Workshop users pull the 25 mm steel tube of a hand shear's lever with up to 250 N, often with oily hands, and this part gives them a comfortable hold and covers the tube's sawn end. It is pushed on over the end by hand tools alone and must stay there without glue or screws, with the pull running across the tube and not along it. Its closed end may add no more than 5 mm to the lever's length, and 2,000 are needed a year.

A soft sleeve that grips by its own stretch needs no fastening. I mould it in TPE with a bore of 24.2 mm, so the 25 mm tube stretches it by 0.8 mm, or about 3%.

The wall is an even 1.8 mm. That keeps the outside at 27.8 mm, close to the tube's own size, and the core pin gives the bore in one shot. The sleeve is 110 mm long, because a man's hand is about 85 mm broad and a large one 95 mm: on a sleeve of 78 mm, 7 to 17 mm of the hand would lie over the open edge and on the bare tube. Its closed end is 3 mm thick and is rounded to 4.5 mm for the palm. The rounding leaves only 1.4 mm at the corner, where the tube's sharp rim bears, so the rim must be deburred before the sleeve is pushed on. The gate sits in the middle of that end, so the plastic flows evenly down the wall all round the pin.

The model, in CadQuery:

```python
"""Grip."""

import cadquery as cq

TUBE_D = 25
GRIP_L, GRIP_WALL, GRIP_END, GRIP_R, GRIP_SQUEEZE = 110, 1.4, 3, 4.5, 0.4

grip = (
    cq.Workplane("XY")
    .circle(TUBE_D / 2 + GRIP_WALL)
    .extrude(GRIP_L)
    .faces(">Z")
    .edges()
    .fillet(GRIP_R)
)
bore = cq.Workplane("XY").circle(TUBE_D / 2 - GRIP_SQUEEZE).extrude(GRIP_L - GRIP_END)

result = grip.cut(bore)
```
